The tester's mains switch, mains inlet and data socket must sit below the surface of the base's side wall, so that nothing knocks the switch. Design the sunken seat for their panel.

Datum: centre of the wall opening, x to the rear, y up.
- Wall: 1.5 mm steel sheet, powder coated after all joining. Opening 116 x 104 mm.
- Panel: 90 x 98 mm, 1.5 mm thick, centred at x -5. M3 screws at x -40 and 30, y ±43.5.
- Behind the panel, bodies and nuts fill x -27 to 30 and y ±36, 24 mm deep.
- In front, the rocker stands 9 mm above the panel.
- The seat needs its own M4 earth point, with the wire on the inside.

Plugs are pushed in by hand. Indoor use. 60 a year.

The seat is a shallow pan, laser-cut and folded from 1.52 mm DC01. That is the wall's own steel, so it welds in and takes the same coat.

The walls stand 116 x 104 apart inside, flush with the opening, and their rims meet the back of the wall. The floor then lies 12 mm below the outside. Panel and rocker take 10.5 of that, which leaves the rocker 1.5 mm below the surface.

A 66 x 76 window passes the bodies and nuts. It leaves at least 14 mm of floor all round, enough for four 4.2 mm holes for M3 clinch nuts, since the sheet is too thin for a useful thread.

The earth stud's hole is at x 47, y -25. The panel ends at x 40, so the stud's head does not lift it, and the ring terminal goes on from inside. Powder under the terminal would break the earth path, so the stud and a 12 mm circle of floor round it are masked on the inside before coating and stay bare.

CAD program (OpenSCAD, mm):

```openscad
/* Inlet recess. x and y are the brief's; z = 0 is the back of the floor, 12 mm behind the back of the wall, and z points out of the wall. */

$fn = 96;

SHEET = 1.52;
CLINCH_HOLE = 4.2;  // self-clinching M3 nuts: hole
RECESS = [116, 104];
RECESS_DEPTH = 12;
PANEL_SCREWS = [for (x = [-40, 30], y = [-43.5, 43.5]) [x, y]];
SHELL_STUD_AT = [47, -25];
SHELL_STUD_HOLE = 4;
OPENING = [66, 76];
OPENING_RADIUS = 3;
eps = 0.01;


// An upright section from bottom to top, with its two lower corners rounded.
module trough(width, bottom, top, radius) {
    hull() {
        for (s = [-1, 1])
            translate([s * (width / 2 - radius), bottom + radius])
                circle(radius);
        translate([-width / 2, top - 1])
            square([width, 1]);
    }
}

// The section of a sheet with two square bends of inside radius t.
module channel(width, height, t) {
    difference() {
        trough(width, 0, height, 2 * t);
        trough(width - 2 * t, t, height + eps, t);
    }
}

// A sheet on z = 0 with four walls folded up, and closed corners.
module pan(length, width, height, t, seam = 0.25) {
    wall_z = 2 * t + seam;
    side = width - 2 * t - 2 * seam;

    rotate([90, 0, 0])
        linear_extrude(width - 4 * t, center = true)
            channel(length, height, t);
    rotate([90, 0, 90])
        linear_extrude(length - 4 * t, center = true)
            channel(width, height, t);

    for (y = [-width / 2, width / 2 - t])
        translate([-length / 2, y, wall_z])
            cube([length, t, height - wall_z]);
    for (x = [-length / 2, length / 2 - t])
        translate([x, -side / 2, wall_z])
            cube([t, side, height - wall_z]);
}

module drill(places, d, depth) {
    for (p = places)
        translate([p[0], p[1], -eps])
            cylinder(d = d, h = depth + 2 * eps);
}


difference() {
    pan(RECESS[0] + 2 * SHEET, RECESS[1] + 2 * SHEET, RECESS_DEPTH, SHEET);

    translate([0, 0, -eps])
        linear_extrude(SHEET + 2 * eps)
            offset(r = OPENING_RADIUS)
                offset(delta = -OPENING_RADIUS)
                    square(OPENING, center = true);
    drill(PANEL_SCREWS, CLINCH_HOLE, SHEET);
    drill([SHELL_STUD_AT], SHELL_STUD_HOLE, SHEET);
}
```
